Needed: the long shaft that carries the tool's turn from a motor behind the robot's elbow to a mitre gear in the wrist. Speed is up to 4,170 rpm, and the motor's peak torque is 8.4 N m. Positions run along the axis from the mitre pair's apex, with the motor on the minus side.

- Motor's shaft end: −995.
- Coupling: hardened involute spline socket, module 0.5, 22 teeth, −992 to −982. It must let the shaft float endwise; lengths scatter by 1.6 mm and heat adds 0.3 mm.
- Bronze steady bushes, bore 12.08: −650 to −630 and −320 to −300.
- Lip seal for Ø12: −23.5 to −20.5. Its free lip is Ø11.4, and the shaft goes in through it from the wrist, spline first.
- Mitre gear, bore 10: from 10 to 28, with a 3 mm cross pin at 23.
- Ball bearing, bore 10, pressed on: 28.5 to 36.5.

From −980 to the seal the shaft lies in the 17 mm bore of a steel tube, 25 mm outside. The tube holds the bushes and the seal, turns on its own at up to 4,170 rpm, and has its bearings near −959, −930, −106 and −48. 150 a year.

The bushes and the seal set Ø12, and bright C45 bar needs only its ends turned before grinding. The shaft is 1,028.5 mm long and starts 3 mm from the motor's shaft, more than the 1.9 mm that scatter and heat can take up.

Its first 15 mm carry the spline, hobbed and induction hardened because it slides under torque. Behind it a neck of Ø9.5 lets the hob run out; 8.4 N m gives 50 MPa of shear there. From the neck's floor a smooth cone, 4 mm long, rises to Ø12 and opens the seal's Ø11.4 lip as the shaft goes in. A sharp corner up to Ø12 would cut the lip, and even a step up to Ø11 would clear it by only 0.2 mm a side, on a shaft that is guided by hand. The spline goes through the lip in a thin slit sleeve, which is drawn back once the neck lies in the lip, and comes off the shaft sideways.

At the wrist a shoulder at 10 mm seats the mitre gear on a Ø10.01 nose, a light press for the bearing. A reamed 3 mm cross hole takes the pin; it is the weakest place, at about 57 MPa. With spans of about 345 mm between supports that stay stiff, the shaft would whirl only near 12,000 rpm. But the bushes sit in a tube that itself spans about 825 mm between bearings. If these act as hinges, tube and shaft whirl together near 4,600 rpm, only a tenth above top speed. How far the paired bearings stiffen the tube is open: a run-up to 4,170 rpm must show it before release, and if the tube shakes, it needs a further bearing near its middle.

CAD program (FreeCAD, mm):

```python
"""Inner shaft. Its spline end, at -992 from the mitre pair's apex, is z = 0, and z runs toward the wrist. The constants in x, but for CAP_X, count from the elbow's axis, 950 behind the apex."""

import math
import FreeCAD as App
import Part
from FreeCAD import Vector

FOREARM = 950
LIGHT_PRESS = 0.01
SHIM_T = 0.5  # nominal; picked in steps of 0.05 to set a mitre pair's backlash and tooth contact


def polar(radius, angle):
    return radius * math.cos(math.radians(angle)), radius * math.sin(math.radians(angle))


SMALL_MOTOR_REACH = 35  # of the shaft
PRESSURE = math.radians(20)
FINE_BACKLASH = 0.04  # off a tooth's thickness; on ground mitres and on the spline


def gap_half_angle(module, teeth, radius, backlash):
    """Half the angle between two involute teeth at that radius."""
    pitch = module * teeth / 2
    slant = math.acos(min(1, pitch * math.cos(PRESSURE) / radius))
    return math.pi / (2 * teeth) + backlash / (2 * pitch) + (math.tan(slant) - slant) - (math.tan(PRESSURE) - PRESSURE)


def gap_flank(module, teeth, backlash):
    """Points up the flank of a tooth gap that lies on +x, from the root to past the tip."""
    radii = [module * (teeth / 2 + h) for h in (-1.25, -0.75, -0.25, 0.25, 0.75, 1.1)]
    return [polar(r, math.degrees(gap_half_angle(module, teeth, r, backlash))) for r in radii]


def gap_wire(flank, z):
    left_points = [Vector(x, y, z) for x, y in flank]
    right_points = [Vector(x, -y, z) for x, y in flank]
    left, right = Part.BSplineCurve(), Part.BSplineCurve()
    left.interpolate(left_points)
    right.interpolate(right_points)
    return Part.Wire([
        left.toShape(),
        Part.LineSegment(left_points[-1], right_points[-1]).toShape(),
        right.toShape(),
        Part.LineSegment(right_points[0], left_points[0]).toShape(),
    ])


def cut_teeth(shape, module, teeth, z0, z1, backlash):
    gap = Part.Face(gap_wire(gap_flank(module, teeth, backlash), z0)).extrude(Vector(0, 0, z1 - z0))
    return shape.cut([gap.rotated(Vector(0, 0, 0), Vector(0, 0, 1), 360 * (k + 0.5) / teeth) for k in range(teeth)])


SMALL_MITRE_FRONT, SMALL_MITRE_BACK = 10, 28  # from the apex
SMALL_MITRE_PIN_Z = 23
ELBOW_BACK = -65
MOTOR_PLATE_T = 15
MOTOR_X = ELBOW_BACK - MOTOR_PLATE_T
B6000 = (10, 26, 8)
SOCKET_X = MOTOR_X + 6  # where the sockets on the wrist motors' shafts begin
SOCKET_DEPTH = SMALL_MOTOR_REACH - 6
SPLINE = (0.5, 22)  # module and teeth; it is hardened, goes together with spline grease, centres the inner shaft and lets it float endwise
CAP_X = SMALL_MITRE_BACK + SHIM_T  # from the apex to the ball bearing on the nose
END_ROOM = 3  # to the motor's shaft: the lengths between them add up within 1.6, and the shaft grows 0.3 when warm
INNER_SHAFT_D, INNER_SHAFT_X, SPLINE_L = 12, SOCKET_X + SOCKET_DEPTH + END_ROOM, 15
INNER_SHAFT_L = FOREARM + CAP_X + B6000[2] - INNER_SHAFT_X
INNER_NOSE_D, INNER_NOSE_Z = B6000[0] + LIGHT_PRESS, FOREARM + SMALL_MITRE_FRONT - INNER_SHAFT_X
SMALL_PIN = (3, 20)
INNER_PIN_HOLE_Z = FOREARM + SMALL_MITRE_PIN_Z - INNER_SHAFT_X
NECK_D, NECK_END = 9.5, SPLINE_L + 9  # where the hob runs out
LIP_CONE_L = 4  # from the neck's floor up to the shaft's skin; smooth, for it opens the seal's lip as the shaft goes in

EDGE = 0.4
SHAFT_R, NOSE_R, NECK_R = INNER_SHAFT_D / 2, INNER_NOSE_D / 2, NECK_D / 2
STEP_EDGE = 0.4 * (SHAFT_R - NOSE_R)  # the chamfer at the nose's shoulder
INNER_SHAFT = [
    (0, 0),
    (SHAFT_R - EDGE, 0),
    (SHAFT_R, EDGE),
    (SHAFT_R, SPLINE_L),
    (NECK_R, SPLINE_L),
    (NECK_R, NECK_END),
    (SHAFT_R, NECK_END + LIP_CONE_L),
    (SHAFT_R, INNER_NOSE_Z - STEP_EDGE),
    (SHAFT_R - STEP_EDGE, INNER_NOSE_Z),
    (NOSE_R, INNER_NOSE_Z),
    (NOSE_R, INNER_SHAFT_L - EDGE),
    (NOSE_R - EDGE, INNER_SHAFT_L),
    (0, INNER_SHAFT_L),
]

# the profile stands on +y, so that the seam of the turned faces falls in a tooth gap
points = [Vector(0, r, z) for r, z in INNER_SHAFT]
profile = Part.Face(Part.makePolygon(points + points[:1]))
shaft = profile.revolve(Vector(0, 0, 0), Vector(0, 0, 1), 360)
shaft = cut_teeth(shaft, *SPLINE, 0, SPLINE_L, FINE_BACKLASH)
pin_hole = Part.makeCylinder(SMALL_PIN[0] / 2, INNER_NOSE_D + 2, Vector(-NOSE_R - 1, 0, INNER_PIN_HOLE_Z), Vector(1, 0, 0))
shaft = shaft.cut(pin_hole)

result = shaft
Part.show(result)
```
